A slipping clutch on a robot's motor shaft is pressed by disc springs, and this part holds them compressed. Take z = 0 at the face that bears on the top spring, positive away from it.

The shaft has a Ø19.9 seat that ends in a shoulder at z = -0.3. An M18 x 0.75 thread begins at 0.9, after a relief. A flat 8 mm from the axis cuts the thread on one side. The springs have a bore of 20.4 and push with 81 to 436 N, depending on the joint. Their force must not depend on the fitter's feel. The top spring has to stay centred.

A circuit board with a Ø26 hole is lowered over the part afterwards, and a rotating hub starts at z = 4.3 or higher, depending on the joint. Every joint has one, six to a robot: 12,000 a year.

The spring force must not depend on tightening torque, so the nut has to run solid against the shaft. A pilot 0.3 mm high reaches down to the shoulder and stops there, which fixes the pressing face at z = 0. At Ø19.9 the same pilot fits the top spring's 20.4 bore and centres it.

The nut is 3.7 mm thick, which leaves at least 0.6 mm under the hub. The thread engages from 0.9 to 3.7, nearly four turns, ample for 436 N and the tightening load.

The outside is Ø24, for 1 mm all round in the board's hole. Two flats, 22 mm across, take a thin spanner before the board goes on.

At 12,000 a year it is a bar job: free-cutting steel, turned and tapped, with the flats milled and the surface blackened. Thread lock secures it.

The part in CadQuery (millimetres):

```python
"""Brake nut."""

import cadquery as cq

TAIL_R = 9
CLUTCH_R = 9.95
NUT = 3.7
NUT_R = 12
NUT_FLATS = 22
NUT_PILOT = 0.3
CHAMFER = 0.3


brake_nut_profile = [
    (TAIL_R, -NUT_PILOT),
    (CLUTCH_R, -NUT_PILOT),
    (CLUTCH_R, 0),
    (NUT_R - CHAMFER, 0),
    (NUT_R, CHAMFER),
    (NUT_R, NUT),
    (TAIL_R, NUT),
]

nut = (
    cq.Workplane("XZ")
    .polyline(brake_nut_profile)
    .close()
    .revolve(360, (0, 0, 0), (0, 1, 0))
    .intersect(cq.Workplane("XY").box(3 * NUT_R, NUT_FLATS, 2 * NUT))
)

result = nut
```
